When a cart's battery is flat, someone has to free its brakes by hand. Each brake has a small cam shaft that sticks out at the back, and this part turns it.
- The shaft's end is 10 mm round with two flats 7 apart, 2.74 long, and tapped M5. An M5 screw with a 10 mm washer goes on it. With the brake on, the flats face up and down.
- A quarter turn, from upright to level, frees the brake; the cam latches at both ends.
- A gloved hand must find it and may pull with 100 N.
- The deck's edge is 99.7 mm above the shaft.
- It must be easy to spot, have no sharp edges, and stand up to wet yards.
- Two on each cart, 600 a year.

A flat lever is enough, because the cam does the latching. I laser-cut it from 3.04 mm S235. The sheet is 0.3 thicker than the shaft's flats are long, so the screw and washer clamp the lever and do not bottom on the shaft.

The grip is a 16 mm disc centred 50 mm from the shaft. Upright, the tip reaches 58 mm, well under the deck's edge. A pull of 100 N bends the 10 mm neck, where it leaves the hub's radii 12 mm from the shaft's axis, with 3.8 N m: 76 MPa. The neck runs into hub and grip with 10 mm radii.

The hole copies the shaft's two flats with 0.3 mm of play across, which leaves room for paint. Tumbling rounds the cut edges for the hand, and red powder coat makes the lever easy to find.

The part in FreeCAD (millimetres):

```python
"""Release lever. Upright, the cart drives; laid over by a quarter turn, the brake stays off and the cart is pushed.
Here x points up when the lever is upright, and z is the shaft's axis."""

import math

import FreeCAD as App
import Part
from FreeCAD import Vector

DRIVE_D = 10
DRIVE_FLATS = 7
LEVER_L, LEVER_T, LEVER_HUB_D, LEVER_NECK, LEVER_GRIP_D, LEVER_PLAY = 50, 3.04, 18, 10, 16, 0.3

hub_r, grip_r = LEVER_HUB_D / 2, LEVER_GRIP_D / 2
fillet_r = LEVER_NECK
fillet_y = LEVER_NECK / 2 + fillet_r
hub_x = math.sqrt((hub_r + fillet_r) ** 2 - fillet_y ** 2)
grip_x = LEVER_L - math.sqrt((grip_r + fillet_r) ** 2 - fillet_y ** 2)


def fillet_arc(start, end, centre):
    middle = centre + ((start + end) * 0.5 - centre).normalize() * fillet_r
    return Part.Arc(start, middle, end).toShape()


def below(point):
    return Vector(point.x, -point.y, point.z)


# The neck runs into the hub and the grip with a fillet on each side
grip_centre = Vector(LEVER_L, 0, 0)
hub_fillet = Vector(hub_x, fillet_y, 0)
grip_fillet = Vector(grip_x, fillet_y, 0)
hub_end = hub_fillet * (hub_r / (hub_r + fillet_r))
grip_end = grip_centre + (grip_fillet - grip_centre) * (grip_r / (grip_r + fillet_r))
neck_start = Vector(hub_x, LEVER_NECK / 2, 0)
neck_end = Vector(grip_x, LEVER_NECK / 2, 0)

profile = Part.Wire([
    fillet_arc(below(hub_end), below(neck_start), below(hub_fillet)),
    Part.LineSegment(below(neck_start), below(neck_end)).toShape(),
    fillet_arc(below(neck_end), below(grip_end), below(grip_fillet)),
    Part.Arc(below(grip_end), Vector(LEVER_L + grip_r, 0, 0), grip_end).toShape(),
    fillet_arc(grip_end, neck_end, grip_fillet),
    Part.LineSegment(neck_end, neck_start).toShape(),
    fillet_arc(neck_start, hub_end, hub_fillet),
    Part.Arc(hub_end, Vector(-hub_r, 0, 0), below(hub_end)).toShape(),
])
lever = Part.Face(profile).extrude(Vector(0, 0, LEVER_T))

# Bore with two flats for the shaft
flats = DRIVE_FLATS + LEVER_PLAY
bore = Part.makeCylinder((DRIVE_D + LEVER_PLAY) / 2, LEVER_T).common(
    Part.makeBox(flats, LEVER_HUB_D, LEVER_T, Vector(-flats / 2, -LEVER_HUB_D / 2, 0))
)

result = lever.cut(bore)
Part.show(result)
```
